Three small gearboxes in a cleaning robot start with the same pinion, which makes 300,000 a year. It sits on a motor's knurled 2 mm shaft and drives an acetal wheel of 45 teeth, module 0.7, 20 degrees, profile shift −0.3 and 4 mm face width, at a centre distance of 19.95 mm and a reduction of 3.75:1. Torque reaches 19 mN m in a stall and speed about 10,700 rpm, in grease, within a closed case where noise matters.

The ratio asks for 12 teeth. So few would be undercut at 20 degrees, so I shift the profile by +0.3, which matches the wheel's −0.3 and keeps the centre distance.

At a pitch radius of 4.2 mm, 19 mN m makes 4.5 N on the tooth. With a form factor of 0.3 that is 4.5 / (4 x 0.7 x 0.3) = 5.4 MPa, so plastic is ample and quieter than brass. Nylon runs well against the acetal wheel. The face is 4 mm wide, like the wheel's.

The bore is 1.94 mm and is pressed on the knurl. That stretches it by 3 %, which nylon bears, and 2.5 mm of material remains between the bore and the tooth roots. The roots are rounded by 0.25 mm. Moulding forms the teeth at no extra cost; the pin gate goes on the end face, away from them.

CAD program (CadQuery, mm):

```python
"""Pinion."""

import math
import cadquery as cq

MODULE, SHIFT, BACKLASH, ROOT_R = 0.7, 0.3, 0.06, 0.25
PINION_TEETH = 12
FACE = 4
PIN_D = 2


def polar(r, angle):
    return r * math.cos(math.radians(angle)), r * math.sin(math.radians(angle))


def teeth(count, shift):
    """Involute spur teeth of 20 degrees with rounded roots, the first on +x."""
    pitch, angle, step = MODULE * count / 2, math.radians(20), 360 / count
    base, root, tip = pitch * math.cos(angle), pitch - MODULE * (1.25 - shift), pitch + MODULE * (0.9 + shift)
    involute = lambda a: math.tan(a) - a
    thick = MODULE * (math.pi / 2 + 2 * shift * math.tan(angle)) - BACKLASH
    half = lambda r: math.degrees(thick / (2 * pitch) + involute(angle) - involute(math.acos(min(base / r, 1))))
    foot, spread, sag = root + ROOT_R, math.degrees(ROOT_R / root), 1 - math.sqrt(0.5)
    start = max(base, foot)
    middle = (start + tip) / 2
    bend = root + sag * ROOT_R
    profile = cq.Workplane("XY").moveTo(*polar(root, -half(foot) - spread))
    for at in (k * step for k in range(count)):
        # up one flank
        profile = profile.threePointArc(polar(bend, at - half(foot) - sag * spread), polar(foot, at - half(foot)))
        if start > foot:
            profile = profile.lineTo(*polar(start, at - half(start)))
        profile = profile.threePointArc(polar(middle, at - half(middle)), polar(tip, at - half(tip)))
        # across the tip and down the other flank
        profile = profile.lineTo(*polar(tip, at + half(tip)))
        profile = profile.threePointArc(polar(middle, at + half(middle)), polar(start, at + half(start)))
        if start > foot:
            profile = profile.lineTo(*polar(foot, at + half(foot)))
        profile = profile.threePointArc(
            polar(bend, at + half(foot) + sag * spread), polar(root, at + half(foot) + spread)
        )
        # along the root to the next tooth
        profile = profile.lineTo(*polar(root, at + step - half(foot) - spread))
    return profile.close()


result = (
    teeth(PINION_TEETH, SHIFT)
    .extrude(FACE)
    .faces(">Z")
    .workplane(origin=(0, 0, FACE))
    .hole(PIN_D - 0.06)
)
```
